- Carries a sputter source's live head and insulates it: 600 V DC, or 300 W at 13.56 MHz.
- Datum: the head's axis.
- Live side: a flat yoke, 68 across and 5 thick, with a central boss 10 across and 6 high. The cathode behind it has four M3 threads on a 60 mm circle, at 0, 90, 180 and 270°. Screws there also close a water joint that pushes apart with 1.0 kN.
- Earthed side: a flat steel base with M3 clearance holes at (±14, ±17).
- Distance between them: 10 to 15 mm.
- Passing through: a 6 mm power stud on the axis, whose 9.05 mm sleeve ends inside this part, and two water liners, 6.04 outside, at (±7, 9). An O-ring 6 x 1.5 seals each liner at both faces.
- Around it: an earthed shield of 72 bore.
- High vacuum; water at 3.4 bar.
- 60 a year.

The part must insulate, hold screws and seal water, all in vacuum. PEEK does this and gives off little gas. It can be turned, drilled and tapped, where alumina would have to be ground.

The disc is 68 across, like the yoke, which leaves 2 mm to the shield. Its 12 mm thickness is the sum along the axis: a 6.5 pocket for the boss, a 1.5 web and a 4 mm seat for the stud's sleeve.

The cathode's screws are live. Their heads are sunk 7 mm from the earthed side, so a 3 mm head stays 4 mm from the base. Each carries 1,000 / 4 = 250 N on a 14.7 mm² ring of PEEK, or 17 MPa.

The base's screws are earthed. Their threads are 9 deep, and the core holes end 2 mm short of the yoke.

Round each liner a recess of 10 x 1.15 squeezes the 1.5 mm cord by 23%.

CAD program (FreeCAD, mm):

```python
"""Insulator. z runs along the head's axis toward the live side: the earthed face lies at z -35, the live face at z -23."""

import FreeCAD as App
import Part
from FreeCAD import Vector
from math import cos, radians, sin


def polar(radius, angle):
    return (radius * cos(radians(angle)), radius * sin(radians(angle)))


def circle_of(diameter, count, start=0):
    return [polar(diameter / 2, start + k * 360 / count) for k in range(count)]


def corners(x, y):
    return [(-x, -y), (x, -y), (x, y), (-x, y)]


PITCH = {2.5: 0.45, 3: 0.5, 4: 0.7, 5: 0.8, 6: 1, 8: 1.25, 10: 1.5, 12: 1.75}
CORE = {2.5: 2.05, 3: 2.5, 4: 3.3, 5: 4.2, 6: 5, 8: 6.8, 10: 8.5, 12: 10.2}  # tapping drills
CLEAR = {2.5: 2.9, 3: 3.4, 4: 4.5, 5: 5.5, 6: 6.6, 8: 9}
CAP_HEAD = {2.5: (4.5, 2), 3: (5.5, 2.5), 4: (7, 3), 5: (8.5, 4), 6: (10, 5), 8: (13, 6)}  # ISO 4762: head, key
GROOVE = {1.5: (2, 1.15), 2.5: (3.3, 1.9), 3.53: (4.6, 2.7)}  # cord: width, depth; 23 to 24% squeeze once the faces meet
CATHODE_D = 68
CATHODE_H = 18
YOKE_T = 5
INSULATOR_T = 12
HEAD_BASE_T = 17
INSULATOR_Z = -CATHODE_H - YOKE_T - INSULATOR_T
HEAD_BACK = INSULATOR_Z - HEAD_BASE_T
STUD_END = HEAD_BACK - 22
STUD_SLEEVE = (STUD_END + 3, INSULATOR_Z + 4)
WATER_HOLES = [(-7, 9), (7, 9)]
CATHODE_SCREWS = circle_of(60, 4)
HEAD_SCREWS = corners(14, 17)
WATER_SEAL_D = 10
LINER_D = 6
CENTRE = [(0, 0)]


def rod(d, z0, z1, at=CENTRE):
    return [Part.makeCylinder(d / 2, abs(z1 - z0), Vector(x, y, min(z0, z1))) for x, y in at]


def bore(shape, d, z0, z1, at=CENTRE):
    for cylinder in rod(d, z0, z1, at):
        shape = shape.cut(cylinder)
    return shape


def tapped(shape, size, z0, z1, at=CENTRE):
    """Blind threads from z0 to z1, with the core hole two pitches deeper."""
    shape = bore(shape, size, z0, z1, at)
    return bore(shape, CORE[size], z1, z1 + 2 * PITCH[size] * (1 if z1 > z0 else -1), at)


def counterbored(shape, size, z0, z1, at=CENTRE, deep=None):
    """Clearance holes for ISO 4762 screws whose heads are sunk from z0."""
    shape = bore(shape, CLEAR[size], z0, z1, at)
    return bore(shape, CAP_HEAD[size][0] + 1, z0, z0 + (deep or size) * (1 if z1 > z0 else -1), at)


top = INSULATOR_Z + INSULATOR_T
insulator = rod(CATHODE_D, INSULATOR_Z, top)[0]
insulator = bore(insulator, 6.2, INSULATOR_Z, top)
insulator = bore(insulator, 9, INSULATOR_Z, STUD_SLEEVE[1])
insulator = bore(insulator, 10.2, top, top - 6.5)
insulator = bore(insulator, LINER_D, INSULATOR_Z, top, WATER_HOLES)
insulator = bore(insulator, WATER_SEAL_D, top, top - GROOVE[1.5][1], WATER_HOLES)
insulator = bore(insulator, WATER_SEAL_D, INSULATOR_Z, INSULATOR_Z + GROOVE[1.5][1], WATER_HOLES)
insulator = counterbored(insulator, 3, INSULATOR_Z, top, CATHODE_SCREWS, deep=7)
insulator = tapped(insulator, 3, INSULATOR_Z, INSULATOR_Z + 9, HEAD_SCREWS)

result = insulator
Part.show(result)
```
